A vacuum gripper's body is a hollow aluminium extrusion, 130 mm wide and 46 mm high, open at both ends. Each end needs a closure that also keeps an ejector cartridge in its bore.

Take the middle of the body's lower edge as origin, x across and y up.

- Body: M4 threads, 12 mm deep, at x = ±58.5, y = 6.5 and 39.5.
- Seal: a flat gasket, 0.8 mm thick when pressed.
- Ejector: centre at x = 0, y = 31. Its Ø26 head stands 2 mm out of the body, and an Ø16 nose in front of it blows the exhaust out to 10.8 mm from the body.

Up to 6 bar behind the Ø22 cartridge pushes it outward. The ends are what hits a carton or a pallet guide first, so leave nothing sharp or standing out. Two per gripper, 1,000 a year.

The air pushes the cartridge out with 0.6 × 380 mm² = 228 N. Across the 117 mm between the screws that bends the plate with 6.7 N·m. Beside the ejector's recess at least 25 mm of width is left, and at 10 mm thickness the stress is about 16 MPa. The thickness comes from the nose: the plate ends flush with it, so the nose is protected.

It is milled from 6061 flat bar in two set-ups, since both faces have recesses. Tumbling then takes the burrs off before painting.

On the inside a recess of Ø27 × 1.2 mm takes the ejector's head. With 0.8 mm of gasket that makes exactly 2 mm, so the screws press the gasket and hold the head together. An Ø16.5 hole lets the nose through.

The plate is 134 × 52 mm and stands 2 to 3 mm past the body as a bumper, with 4 mm corners and a 1 mm chamfer. Counterbores 4.5 mm deep hide the M4 heads.

The chamfer runs round both faces. With the outer one alone, the rim toward the body would stand out just as far but square, and could catch a carton or a guide as the gripper draws back. The body's edge lies at least 2 mm further in, so the gasket keeps its full width.

CAD program (FreeCAD, mm):

```python
"""End plate. z = 0 faces the body; y is the body's height."""

import FreeCAD as App
import Part
from FreeCAD import Vector

BODY_W = 130
BODY_H = 46
BODY_WALL = 4
BODY_PORT = 6.5
EJECTOR_D = 22
EJECTOR_HEAD = (26, 2)
EJECTOR_NOSE = 16
EJECTOR_Z = BODY_H - BODY_WALL - EJECTOR_D / 2
END_W, END_H, END_T, END_R = 134, 52, 10, 4
END_GAP = 0.8
END_SEAT = 4.5
CLEAR = {3: 3.4, 4: 4.5, 5: 5.5, 6: 6.6, 8: 9, 10: 11, 12: 13.5}
COUNTERBORE = {3: 6, 4: 8, 5: 10, 6: 11, 8: 14, 10: 18}
DOWN = Vector(0, 0, -1)
FLIP = App.Rotation(Vector(1, 0, 0), 180)


def through(d, depth):
    """A hole through one wall, down from z = 0."""
    return Part.makeCylinder(d / 2, depth, Vector(0, 0, 0), DOWN)


def both(half):
    return -half, half


def body_ports():
    """The four end screws, as (x, y)."""
    return [(x, z) for x in both(BODY_W / 2 - BODY_PORT) for z in (BODY_PORT, BODY_H - BODY_PORT)]


part = Part.makeBox(END_W, END_H, END_T, Vector(-END_W / 2, (BODY_H - END_H) / 2, 0))
corners = [e for e in part.Edges if abs(e.CenterOfMass.z - END_T / 2) < 0.01]
part = part.makeFillet(END_R, corners)

# both stand out past the body
rims = [e for e in part.Edges if abs(e.CenterOfMass.z - END_T / 2) > END_T / 2 - 0.01]
part = part.makeChamfer(1, rims)

holes = []
for x, y in body_ports():
    holes.append(through(COUNTERBORE[4], END_SEAT).translated(Vector(x, y, END_T)))
    holes.append(through(CLEAR[4], END_T).translated(Vector(x, y, END_T)))

ejector = App.Placement(Vector(0, EJECTOR_Z, 0), FLIP).toMatrix()
holes.append(through(EJECTOR_HEAD[0] + 1, EJECTOR_HEAD[1] - END_GAP).transformed(ejector))
holes.append(through(EJECTOR_NOSE + 0.5, END_T).transformed(ejector))

for hole in holes:
    part = part.cut(hole)

result = part.removeSplitter()
Part.show(result)
```
